When an aircraft's outer wing panel is pushed on to the centre wing, a main tube takes the bending, and two of these keep the panel from twisting about it. Distances are from the aircraft's centreline. The joint is at 920 mm. In the panel they are bonded into ribs centred at 923.5 and 1,100 mm; in the centre wing they slide into a 3 mm rib at 848 mm, and the rear one also passes 6 mm ribs at 853 and 917 mm. All these holes are 20.3 mm. The front one crosses the boom, which stands from 850 to 920 mm, through a 24 mm clearance hole in each side of its shell, and so is unsupported there. Each takes up to 200 N across its axis. Panels are fitted outdoors by hand, in rain and dust, and 160 pieces are used a year.

The piece slides in and out of a plywood hole for years, so I want a smooth, hard surface and little weight: drawn 6061-T6 tube, faced to length and anodised.

It is 20 mm across with a 1.5 mm wall. The worst bending is at the panel's first rib, 75.5 mm from the support in the centre wing: 200 N gives 15 N m. With a section modulus of 375 mm³ that is 40 MPa, far below yield, so stiffness and the fit in the holes set the size.

It runs from 830 to 1,110 mm, 280 mm in all. That takes it about 16 mm past the centre wing's rib and 8 mm past the panel's second rib, so both holes are filled through. A 0.8 mm chamfer at each end guides it into a hole with only 0.3 mm of play.

The model, in FreeCAD:

```python
"""Wing rod, drawn along z from its inner end, which lies 830 mm from the aircraft's centreline."""

import FreeCAD as App
import Part
from FreeCAD import Vector

ROD_D, ROD_WALL = 20, 1.5
ROD_X, ROD_END_X = 830, 1110

BAR_CHAMFER = 0.8
d = ROD_D
bore = ROD_D - 2 * ROD_WALL
length = ROD_END_X - ROD_X
lead_in = BAR_CHAMFER

bar = Part.makeCylinder(d / 2, length)
bar = bar.makeChamfer(lead_in, [e for e in bar.Edges if isinstance(e.Curve, Part.Circle)])

result = bar.cut(Part.makeCylinder(bore / 2, length))
Part.show(result)
```
